Inside a robot's elbow, a belt-driven hollow sleeve turns the input of a hollow reducer. Their screw circles do not match, and a part is needed to join them.

Datum: the common axis and the end face of the reducer's input; all in mm.

- Reducer input: 54 h7 outside, 36 bore, six M4 threads 4.5 deep on a 45 circle. The reducer's standing case begins 7 behind the end face.
- Sleeve: flange face 10 in front of the datum, 72 across, with a central recess 56 × 3.5 deep and six 4.5 holes on a 64 circle, turned 30° from the reducer's threads.
- A 30 tube passes through the middle and turns at another speed.
- Torque 2 N m, 6 N m at peak; about 1,800 rpm.
- Both neighbours must run true to each other and come apart for repair.
- 800 a year.

True running decides the shape: each neighbour is centred on a turned diameter, and the screws only clamp. On the reducer's side a recess 54.03 wide and 3 deep slips over the input, which leaves 4 mm to the standing case. On the sleeve's side a 55.97 spigot, 3 high, enters the recess.

I turn the part from thick-walled C45 tube, 72 mm across, then drill, tap and oil it. The 34 mm bore leaves 2 mm all round the inner tube.

Six M4 screws go through to the reducer. Their heads sit in 8 mm counterbores, 7 deep, so they lie below the spigot's end and the sleeve closes over them. That leaves 6 mm of steel under each head, and 1.5 mm of wall both to the bore and to the spigot's outside. The sleeve's screws enter six tapped holes on the 64 circle, midway between the others.

The part in FreeCAD (millimetres):

```python
"""J4 coupling. The sleeve's flange face is z = 0, and the end face of the reducer's input, the datum, is z = 10; the reducer lies toward +z."""

import math
import FreeCAD as App
import Part
from FreeCAD import Vector

LEAD = 0.5
SLIP = 0.03
CLEAR = {3: 3.4, 4: 4.5, 5: 5.5, 6: 6.6, 8: 9, 10: 11, 12: 13.5, 14: 15.5}


def polar(r, degrees):
    return r * math.cos(math.radians(degrees)), r * math.sin(math.radians(degrees))


def ring(pcd, n, start=0):
    return [polar(pcd / 2, start + 360 * k / n) for k in range(n)]


SW4_IND = 54  # input end diameter, h7
SW4_IPCD = 45  # input bolt circle
SW4_SPOTS = ring(SW4_IPCD, 6)


def turned(outside, bore):
    """The solid between two (r, z) outlines, both rising in z."""
    points = [Vector(r, 0, z) for r, z in outside + bore[::-1]]
    half = Part.Face(Part.makePolygon(points + points[:1]))
    return half.revolve(Vector(0, 0, 0), Vector(0, 0, 1), 360)


def holes(spots, d, low, high):
    return [Part.makeCylinder(d / 2, high - low, Vector(x, y, low)) for x, y in spots]


COUPLING_D, COUPLING_T, COUPLING_SPIGOT, COUPLING_SPOTS = 72, 10, 56, ring(64, 6, 30)
BORE_D = 34
TOP = COUPLING_T + 3

spigot_r = (COUPLING_SPIGOT - SLIP) / 2
flange_r = COUPLING_D / 2
bore_r = BORE_D / 2
seat_r = (SW4_IND + SLIP) / 2

outside = [
    (spigot_r - LEAD, -3),
    (spigot_r, -3 + LEAD),
    (spigot_r, 0),
    (flange_r - LEAD, 0),
    (flange_r, LEAD),
    (flange_r, TOP - LEAD),
    (flange_r - LEAD, TOP),
]
bore = [
    (bore_r + LEAD, -3),
    (bore_r, -3 + LEAD),
    (bore_r, COUPLING_T - LEAD),
    (bore_r + LEAD, COUPLING_T),
    (seat_r, COUPLING_T),
    (seat_r, TOP - LEAD),
    (seat_r + LEAD, TOP),
]

screws = holes(SW4_SPOTS, CLEAR[4], -4, COUPLING_T + 1)
heads = holes(SW4_SPOTS, 8, -3, 4)  # flat-bottomed counterbores
sleeve = holes(COUPLING_SPOTS, 4, -1, COUPLING_T + 4)

part = turned(outside, bore)
for tool in screws + heads + sleeve:
    part = part.cut(tool)

result = part.removeSplitter()
Part.show(result)
```
